Please design the cap that shuts a thruster's dry motor housing, lets its cable out and carries the whole thruster on a bracket. Sea water at 1.5 MPa; thrust up to 52 N either way.

Datum: the cap's inner end, which presses on the motor's end shield; lengths run outward. The housing is 43 mm outside. Its bore is 38.05 mm up to 7 mm, widens to 39.1 mm by 8.5 mm, and ends at 16 mm. Three M3 countersunk screws enter radially at 11 mm, at 30°, 150° and 270°. The bracket, 25.4 mm wide along the axis, seats at 0° on a plane 19.5 mm from the axis, with M4 screws at 23 and 35 mm that reach 8 mm in. An M10 × 1.5 cable gland with a 12 mm stud leaves along the axis. Inside, leave room for a coil of leads to radius 15.2 mm, 6.5 mm deep, and a 12 mm plug reaching 18.5 mm. Six a year.

Everything but the bracket's seat is round, so the cap is turned from 6061 bar, with the flat milled and the side holes drilled in a jig. Hard anodising protects it from the sea.

The O-ring sits in the narrow bore, inboard of the screws, so the screw holes may flood. Its groove has a 35 mm root. In the 38.05 mm bore a 2 mm cord is squeezed by 24 %, and the wider mouth lets it pass the screw holes unharmed.

The inside is stepped. A 32 mm pocket, 7.5 mm deep, takes the coil, and an 18 mm one takes the plug and stops at 19 mm. One wide pocket would break into the wet M3 threads. As drawn, 1.25 mm remains between their tips and the plug's room, and 1.9 mm between the M4 holes' tips and the gland's thread.

The flat is 26 mm long, just enough for the bracket, which makes the cap 42 mm long. Beyond the plug's room it is solid, so the gland's whole stud has thread.

CAD program (FreeCAD, mm):

```python
"""Nose cap. z runs outward along its axis; the brief's datum, the inner end, lies at z = 111."""

import FreeCAD as App
import Part
from FreeCAD import Vector
from math import cos, radians, sin, tan

EDGE = 0.5  # broken edges
SPIGOT_PLAY = 0.05
POD_R, POD_END, NOSE_END, NOSE_ROUND = 21.5, 127, 153, 3
STATOR_R = 19
SHIELD_TO = 111
SLACK_R, SLACK_TO, PLUG_ROOM_R, PLUG_ROOM_TO = 16, 118.5, 9, 130  # room in the nose cap for the leads' slack and for their plug
NOSE_GROOVE_R = 17.5
SMALL_GROOVE_W = 2.7
NOSE_GROOVE_Z = 113.5
NOSE_SCREW_Z = 122
POD_MOUTH_R, POD_MOUTH_Z, POD_RAMP = 19.55, 119.5, 1.5  # the wider mouth lets the O-ring pass the screw holes
PENETRATOR_D = 10
MOUNT_Z, MOUNT_PITCH, MOUNT_FLAT = 140, 12, 19.5
PITCH = {3: 0.5, 4: 0.7, 5: 0.8, 6: 1, 8: 1.25}
Z = Vector(0, 0, 1)


def revolve(wire):
    return Part.Face(wire).revolve(Vector(0, 0, 0), Z, 360)


def polygon(points):
    """An open or closed line through (radius, z) points."""
    return Part.makePolygon([Vector(r, 0, z) for r, z in points])


def tapped(at, along, screw, length):
    """The cutter for a blind tapped hole; length is that of the thread."""
    pitch = PITCH[screw]
    r, depth, start = round(screw - pitch, 1) / 2, length + 3 * pitch, -0.3
    tool = revolve(polygon([(0, start), (screw / 2, start), (screw / 2, length), (r, length),
                            (r, depth), (0, depth + r / tan(radians(59))), (0, start)]))
    tool.Placement = App.Placement(at, App.Rotation(Z, along))
    return tool


def polar(r, angle, z=0):
    return Vector(r * cos(radians(angle)), r * sin(radians(angle)), z)


def groove(root, start, width):
    return revolve(polygon([(root, start), (root + 10, start), (root + 10, start + width), (root, start + width), (root, start)]))


NOSE_SCREW_ANGLES = (30, 150, 270)
NOSE_SPIGOT_R, NOSE_LAND_R = STATOR_R - 0.01, POD_MOUTH_R - SPIGOT_PLAY

NOSE_OUTSIDE = [(NOSE_SPIGOT_R - EDGE, SHIELD_TO), (NOSE_SPIGOT_R, SHIELD_TO + EDGE), (NOSE_SPIGOT_R, POD_MOUTH_Z + 0.3 - POD_RAMP), (NOSE_LAND_R, POD_MOUTH_Z + 0.3),
                (NOSE_LAND_R, POD_END), (POD_R, POD_END), (POD_R, NOSE_END - NOSE_ROUND)]
NOSE_INSIDE = [(SLACK_R + EDGE, SHIELD_TO), (SLACK_R, SHIELD_TO + EDGE), (SLACK_R, SLACK_TO), (PLUG_ROOM_R + EDGE, SLACK_TO), (PLUG_ROOM_R, SLACK_TO + EDGE), (PLUG_ROOM_R, PLUG_ROOM_TO),
               (0, PLUG_ROOM_TO)]
MOUNT_HOLES = [tapped(Vector(MOUNT_FLAT, 0, MOUNT_Z + s * MOUNT_PITCH / 2), Vector(-1, 0, 0), 4, 9.5) for s in (-1, 1)]
NOSE_RADIAL_HOLES = [tapped(polar(NOSE_LAND_R, a, NOSE_SCREW_Z), polar(-1, a), 3, 7) for a in NOSE_SCREW_ANGLES]
LEAD_HOLE = Part.makeCylinder(PENETRATOR_D / 2, NOSE_END - PLUG_ROOM_TO + 0.6, Vector(0, 0, PLUG_ROOM_TO - 0.3))

round_start = Vector(POD_R, 0, NOSE_END - NOSE_ROUND)
round_middle = Vector(POD_R - NOSE_ROUND + NOSE_ROUND * cos(radians(45)), 0, NOSE_END - NOSE_ROUND + NOSE_ROUND * sin(radians(45)))
round_end = Vector(POD_R - NOSE_ROUND, 0, NOSE_END)
nose_arc = Part.Arc(round_start, round_middle, round_end).toShape()
rest = polygon([(POD_R - NOSE_ROUND, NOSE_END), (0, NOSE_END), *NOSE_INSIDE[::-1], NOSE_OUTSIDE[0]])

cap = revolve(Part.Wire([*polygon(NOSE_OUTSIDE).Edges, nose_arc, *rest.Edges]))
cap = cap.cut(groove(NOSE_GROOVE_R, NOSE_GROOVE_Z, SMALL_GROOVE_W))
cap = cap.cut(Part.makeBox(10, 2 * POD_R, NOSE_END - POD_END, Vector(MOUNT_FLAT, -POD_R, POD_END)))  # the mounting flat
for hole in MOUNT_HOLES + NOSE_RADIAL_HOLES + [LEAD_HOLE]:
    cap = cap.cut(hole)

result = cap
Part.show(result)
```
